This part carries the shaft of a robotic mower's drive wheel and joins its gearmotor to the chassis wall, in wet grass; 40,000 are needed a year. With z measured from the gearmotor's face towards the wheel, it meets the motor's pilot (22 mm across, 2 high) and four M3 holes on a 35 mm circle, two 12 x 21 x 5 ball bearings that begin at z 6 and 19, a 12 x 22 x 7 shaft seal that begins at z 25.5, and a 46 mm bore in the chassis, whose face lies at z 3 with four 3.1 mm screw holes at ±26 along and ±13 up and an O-ring 47 x 1.5. The wheel turns beyond z 34, and beyond z 21 outside a radius of 18.5; it brings 224 N at z 40.5, and the motor peaks at 3 N m.

The load overhangs both bearings, so the outer one takes 224 × 32 / 13 = 551 N. Above all, the motor's pilot and the bearing seats must share one axis, or motor and shaft fight each other.

I mould the body in PBT-GF30, which holds its size when damp, and leave stock in those three bores. They are then cut in one chucking. The seats are bored to 20.96 mm, a press of 0.04, with an 8 mm shoulder between them. One bearing enters from each side.

The tube's wall is about 3 mm at the seats. Four ribs carry its bending into the flange, between the motor screws. Those screws sit in a 3 mm deep recess. A groove 1.15 mm deep squeezes the 1.5 mm O-ring against the chassis. The tube ends at z 32.5, which leaves 1.5 mm to the turning wheel.

CAD program (build123d, mm):

```python
"""Bearing housing."""

import math
from build123d import *

WALL = 3  # thickness of the flange
LARGE = (3.9, 3.1, 4.4, 8.5)
MOTOR_FACE = 117
COLLAR_FACE = 120
GEAR_BOSS = (22, 2)
GEAR_PCD = 35
SPIGOT_D, DRIVE_SCREWS = 46, [(sx * 26, sy * 13) for sx in (1, -1) for sy in (1, -1)]
BEARING_D = 21
BEARING_WIDE = 5
BEARING_AT = (6, 19)
BEARING_SEAT = BEARING_D - 0.04  # bored after moulding
LIP_SEAL, LIP_SEAL_AT = (22, 7), 25.5  # rotary shaft seal 12 x 22 x 7
GEAR_PILOT = GEAR_BOSS[0] + 0.02  # bored with the bearings' seats
HOUSING_END = 32.5
Z = Vector(0, 0, 1)
CUT = Mode.SUBTRACT


def slope(degrees):
    return math.tan(math.radians(degrees))


def polar(radius, count, start=0, centre=(0, 0)):
    turns = [math.radians(start + k * 360 / count) for k in range(count)]
    return [(centre[0] + radius * math.cos(a), centre[1] + radius * math.sin(a)) for a in turns]


def rib(a, b, z0, z1, thick, draft=0.7):
    """A rib from a to b in plan, thick at its free edge z1 and thicker at its root z0."""
    way = Vector(b[0] - a[0], b[1] - a[1]).normalized()

    def section(z, grown):
        ends = [(Vector(*a, z) - way * grown, 1), (Vector(*b, z) + way * grown, -1)]
        return Wire.make_polygon([p + Z.cross(way) * (turn * side * (thick / 2 + grown)) for p, turn in ends for side in (1, -1)])

    return Solid.make_loft([section(z0, abs(z1 - z0) * slope(draft)), section(z1, 0)], ruled=True)


def turned(points, x=0, y=0):
    """A body of revolution about an upright axis, from (radius, z) points."""
    return Solid.revolve(Face(Wire.make_polygon([(x + r, y, z) for r, z in points])), 360, Axis((x, y, 0), Z))


CLIP_Z = BEARING_AT[1] + BEARING_WIDE

face, seat, seal = COLLAR_FACE - MOTOR_FACE, BEARING_SEAT / 2, LIP_SEAL[0] / 2 - 0.02
inner, outer = BEARING_AT
r, recess = SPIGOT_D / 2, GEAR_PCD / 2 + 3.7
with BuildPart() as housing:
    with BuildSketch(Plane.XY.offset(face)):
        Circle(r + 3.5)
        RectangleRounded(2 * DRIVE_SCREWS[0][0] + 10, 2 * DRIVE_SCREWS[0][1] + 10, 5)
        Circle(recess, mode=CUT)
        with Locations(DRIVE_SCREWS):
            Circle(LARGE[2] / 2, mode=CUT)
    extrude(amount=WALL)
    bore = [(seal + 0.4, HOUSING_END), (seal + 0.02, HOUSING_END - 0.6), (seal - 0.06, LIP_SEAL_AT), (seat + 0.15, LIP_SEAL_AT), (seat, CLIP_Z), (seat, outer), (seat - 1.15, outer), (seat - 1.3, inner + BEARING_WIDE),
            (seat, inner + BEARING_WIDE), (seat, GEAR_BOSS[1] + 1), (GEAR_PILOT / 2, GEAR_BOSS[1] + 0.3), (GEAR_PILOT / 2, 0.3), (GEAR_PILOT / 2 + 0.3, 0)]
    add(turned([(r - 0.6, 0), (r - 0.1, 0.6), (r - 0.05, face + 1), (recess, face + 1), (recess, face), (13.8, face), (13.4, HOUSING_END), *bore]))
    add([rib(a, b, face - 1, 15, 1.8, 1) for a, b in zip(polar(13, 4, 45), polar(r - 1, 4, 45))])
    add(turned([(r + 0.2, face - 1), (r + 2.4, face - 1), (r + 2.4, face + 1.15), (r + 0.2, face + 1.15)]), mode=CUT)  # O-ring groove
    with PolarLocations(GEAR_PCD / 2, 4):
        Cylinder(1.7, 2 * face + 1, mode=CUT)

result = housing.part
```
